- Lower half of a folding quadcopter arm; carries the motor and stands on the ground. Datum: hinge axis, heights from the ground, angles anticlockwise from the arm.
- Hinge: a fixed collar, 6.64 mm across, heights 11.5 to 13.8, in a cup 8.8 mm wide with its floor at 11.5. The collar spans 200°; in its gap the detent's spring leaf rises from that floor inside the barrel, out to radius 3.3, with a 0.4 mm fillet at its root.
- Stop: a fixed buttress from radius 4.55 outward, heights 12.2 to 17.3. It must meet the arm at 179° when open and 49° when folded.
- Motor: 6.0 x 15 mm, 16.6 mm from the hinge, base at 7.9. Two 0.5 mm leads leave below and run to the hinge.
- Upper half: meets at 16.4. Its barb, 1.6 mm wide, reaches 21.0 mm out, top at 17.95. Its barrel is open from 58° to 208°, up to 18.4.
- Loads: 20 N sideways at the motor, and falls.
- 800,000 a year.

The sideways push bends the arm most where the beam leaves the barrel: 20 x 12.3 = 246 N mm. The beam is half a tube there, about 6.5 mm across with a 0.75 mm wall. If this half takes the push alone, it sees about 28 MPa. Nylon 6 stands that, and it's tough in a fall.

Two shoulders on the barrel, out to radius 5.3, meet the buttress at the two given angles. The barrel's bore runs on the collar with about 0.05 mm of play.

Three ribs narrow the pod to 5.9 mm and grip the can, which stands on a ledge. Below it the leads turn into a duct beside the pod and rise into the beam. A peg 1.7 mm thick is the foot.

A loop on two legs bends 0.4 mm to snap over the barb. Injection moulding makes all this in one shot, since the half is open at 16.4 and steel can rise between the loop's legs. A band on the barrel keys into the upper half and leaves 0.8 mm for the leads.

The model, in FreeCAD:

```python
"""Lower arm."""

import math
import FreeCAD as App
import Part
from FreeCAD import Vector

ARM = 16.6  # fold hinge to rotor
FOLD = 104  # the arm's turn from open to folded
DRAFT = 1
WALL = 0.9  # thickness of the cup's floor
LEAD_IN = 0.3
FLOOR_Z = 10.6
FLOOR_TOP = FLOOR_Z + WALL
BARREL_R, BARREL_IN = 4.3, 3.45
END_PLAY = 0.2
BARREL_Z = FLOOR_TOP + END_PLAY / 2
WAY_FROM = 58
WAY_ARC = 150
WAY_Z = 17.6
WAY_W = 2.4
STOP_FROM = 153
STOP_TO = 179
SHOULDER_R, SHOULDER_Z, SHOULDER_ARC = 5.3, 12.5, 28  # the barrel's two shoulders land on the buttress, open and folded
SEAM, SEAM_BEVEL = 16.4, 0.1  # the halves meet in a fine groove
ARM_WALL = 0.75  # nylon
BEAM_ROOT, BEAM_TIP = 3.4, 2.9  # radii on the hinge's and the rotor's axis
BEAM_BLEND = 0.5  # into barrel and pod
POD_R = 3.8
CONE_Z, CONE_END, CONE_R = 7.9, 4, 2.45
FOOT_R, FOOT_TIP = 0.85, 0.7
BORE_R, BORE_LEAN, LEDGE_R = 3.11, 0.07, 2.5
GRIP_R, GRIP_W, GRIP_H = 2.95, 0.8, 7  # three ribs grip the 6 mm can
DUCT_W, DUCT_L, DUCT_Z, DUCT_WALL = 2.6, 5, 6.2, 0.65
LOOP_W, LOOP_GAP, LOOP_T, LOOP_CORNER = 3.8, 2.5, 0.65, 0.6
LOOP_Z, LOOP_ROOT, LOOP_KNEE, LOOP_BAR, LOOP_TOP = 12.9, 14, 15, 18.1, 18.9
LOOP_X = ARM + POD_R + 0.2
X, Z = Vector(1, 0, 0), Vector(0, 0, 1)
HINGE, ROTOR = Vector(0, 0, 0), Vector(ARM, 0, 0)


def lean(height):
    """What the draft takes over that height."""
    return height * math.tan(math.radians(DRAFT))


def polar(r, angle, y=0):
    a = math.radians(angle)
    return (r * math.cos(a) - y * math.sin(a), r * math.sin(a) + y * math.cos(a))


def upright(points, angle=0, x=0):
    """An outline of (radius, height) in the upright plane at that angle, about the axis at x."""
    corners = [Vector(*polar(r, angle), z) + Vector(x, 0, 0) for r, z in points]
    return Part.Face(Part.makePolygon(corners + corners[:1]))


def slab(outline, width):
    """An upright outline at angle 0, made that wide, half to each side."""
    return outline.translated(Vector(0, -width / 2, 0)).extrude(Vector(0, width, 0))


def band(r0, r1, z0, z1, angle=0):
    return upright([(r0, z0), (r1, z0), (r1, z1), (r0, z1)], angle)


def sector(r0, r1, start, arc, z, inset=0):
    """The outline of a level piece of a ring."""
    r0, r1, end, middle = r0 + inset, r1 - inset, start + arc, start + arc / 2

    def corner(r, angle, y):
        return Vector(*polar(math.sqrt(r ** 2 - inset ** 2), angle, y), z)

    a, b = corner(r0, start, inset), corner(r1, start, inset)
    c, d = corner(r1, end, -inset), corner(r0, end, -inset)
    return Part.Wire([
        Part.LineSegment(a, b).toShape(),
        Part.Arc(b, Vector(*polar(r1, middle), z), c).toShape(),
        Part.LineSegment(c, d).toShape(),
        Part.Arc(d, Vector(*polar(r0, middle), z), a).toShape(),
    ])


def level_edges(shape, z):
    """The edges that lie at that height, shortest first."""
    level = [e for e in shape.Edges if all(abs(p.z - z) < 0.001 for p in [e.CenterOfMass] + [v.Point for v in e.Vertexes])]
    return sorted(level, key=lambda e: e.Length)


def beam_outline(inset=0):
    """Half section of the tapered beam, about its own axis."""
    return upright([(0, SEAM), (ARM, SEAM), (ARM, SEAM + BEAM_TIP - inset), (0, SEAM + BEAM_ROOT - inset)])


def barrel_outline(end, inside=False):
    """From the seam to one end: the barrel, or the room in it."""
    r = BARREL_IN if inside else BARREL_R
    return upright([(0, SEAM), (r, SEAM), (r - lean(abs(end - SEAM)), end), (0, end)])


def arm_root(end, pod_outline):
    """Barrel, hollow beam and solid pod of the arm half that reaches from the seam down to that height."""
    beam_axis = Vector(0, 0, SEAM)
    barrel = barrel_outline(end).revolve(HINGE, Z, 360)
    pod = pod_outline.revolve(ROTOR, Z, 360)
    below = Part.makeBox(3 * ARM, 2 * ARM, ARM, Vector(-ARM, -ARM, SEAM - ARM))
    root = beam_outline().revolve(beam_axis, X, 360).common(below)
    root = root.fuse(barrel).fuse(pod).removeSplitter()
    root = root.makeFillet(BEAM_BLEND, [e for e in root.Edges if isinstance(e.Curve, Part.BSplineCurve)])
    root = root.makeChamfer(SEAM_BEVEL, level_edges(root, SEAM))
    root = root.cut(beam_outline(ARM_WALL).revolve(beam_axis, X, 360).cut(barrel).cut(pod))
    root = root.cut(barrel_outline(end, inside=True).revolve(HINGE, Z, 360))
    root = root.makeChamfer(0.1, level_edges(root, end)[-1:])
    # leads the barrel on to its collar, and clears the leaf's root
    root = root.makeChamfer(LEAD_IN, level_edges(root, end)[:1])
    # leads, from the beam into the barrel
    return root.cut(Part.makeBox(BARREL_R, WAY_W, WAY_W, Vector(BARREL_R / 2, -WAY_W / 2, SEAM - WAY_W / 2)))


def lower_pod_room():
    floor = CONE_END + ARM_WALL
    return upright([(0, SEAM), (BORE_R + 0.15, SEAM), (BORE_R, SEAM - LEAD_IN), (BORE_R - BORE_LEAN, CONE_Z), (LEDGE_R + 0.1, CONE_Z), (LEDGE_R, CONE_Z - 1), (CONE_R - ARM_WALL + 0.2, floor), (0, floor)], x=ARM)


def grip_rib():
    top, wall = CONE_Z + GRIP_H, BORE_R + 0.1
    return slab(upright([(GRIP_R, CONE_Z), (wall, CONE_Z), (wall, top + 1), (GRIP_R, top)]), GRIP_W)


def duct_outline(z):
    """The duct's rounded outline, which grows upwards with the draft."""
    corner = 0.3
    r = corner + lean(z - DUCT_Z)
    x, y = DUCT_L / 2 - corner, (DUCT_W - 0.1) / 2 - corner
    arcs = []
    for i, (cx, cy) in enumerate([(x, y), (-x, y), (-x, -y), (x, -y)]):
        centre = Vector(ARM - DUCT_L / 2 + cx, cy, z)
        arcs.append([centre + Vector(*polar(r, 90 * i + a), 0) for a in (0, 45, 90)])
    edges = []
    for i, arc in enumerate(arcs):
        edges.append(Part.Arc(*arc).toShape())
        edges.append(Part.LineSegment(arc[2], arcs[(i + 1) % 4][0]).toShape())
    return Part.Wire(edges)


def duct_room():
    """The leads dip under the can and rise beside it."""
    back = ARM - DUCT_L + DUCT_WALL
    return slab(upright([(ARM, SEAM), (back - 1, SEAM), (back - 1, SEAM - 1.5), (back, SEAM - 3), (back + 0.1, CONE_Z - 0.6), (ARM - 3.2, DUCT_Z + DUCT_WALL), (ARM - 2.2, DUCT_Z), (ARM, DUCT_Z)]), DUCT_W - 2 * DUCT_WALL)


def shoulder(start, z):
    """From the seam to that height, with draft."""
    r = BARREL_IN + 0.3
    return Part.makeLoft([
        sector(r, SHOULDER_R, start, SHOULDER_ARC, SEAM),
        sector(r, SHOULDER_R, start, SHOULDER_ARC, z, lean(abs(z - SEAM))),
    ], True, True)


arm = arm_root(BARREL_Z, upright([(0, 0), (FOOT_TIP, 0), (FOOT_R, CONE_END), (CONE_R, CONE_END), (POD_R - lean(SEAM - CONE_Z), CONE_Z), (POD_R, SEAM), (0, SEAM)], x=ARM))
arm = arm.makeFillet(FOOT_TIP - 0.15, level_edges(arm, 0))
arm = arm.makeFillet(0.25, level_edges(arm, CONE_END))
arm = arm.fuse(Part.makeLoft([duct_outline(DUCT_Z), duct_outline(SEAM - BEAM_TIP + ARM_WALL)], True, True))

# Loop that snaps over the upper half's barb: a bar on two legs, which stand off the pod and bend
out, pod = LOOP_X + LOOP_T, ARM + BORE_R
loop = slab(upright([(pod, LOOP_Z), (out, LOOP_KNEE), (out, LOOP_TOP - 0.2), (out - 0.2, LOOP_TOP), (LOOP_X + 0.2, LOOP_TOP), (LOOP_X, LOOP_TOP - 0.4), (LOOP_X, LOOP_KNEE + 0.2), (pod, LOOP_ROOT)]), LOOP_W)
loop = loop.cut(Part.makeBox(6 * LOOP_T, LOOP_GAP, LOOP_BAR, Vector(LOOP_X - 3 * LOOP_T, -LOOP_GAP / 2, 0)))
rounded = Part.makeBox(2 * ARM, LOOP_W, LOOP_TOP, Vector(0, -LOOP_W / 2, 0))
rounded = rounded.makeFillet(LOOP_CORNER, [e for e in rounded.Edges if e.BoundBox.XLength > ARM])
arm = arm.fuse(loop.common(rounded))

arm = arm.cut(lower_pod_room().revolve(ROTOR, Z, 360))
for angle in (0, 120, 240):
    arm = arm.fuse(grip_rib().rotated(HINGE, Z, angle).translated(ROTOR))
arm = arm.cut(duct_room())
arm = arm.fuse(band(BARREL_IN, BARREL_R, SEAM - 2 * SEAM_BEVEL, WAY_Z, WAY_FROM).revolve(HINGE, Z, WAY_ARC))  # keys into the upper half, without play
open_shoulder, folded_shoulder = STOP_TO, STOP_FROM - FOLD - SHOULDER_ARC
arm = arm.fuse(shoulder(open_shoulder, WAY_Z))
for start in (open_shoulder, folded_shoulder):
    arm = arm.fuse(shoulder(start, SHOULDER_Z))

result = arm.removeSplitter()
Part.show(result)
```
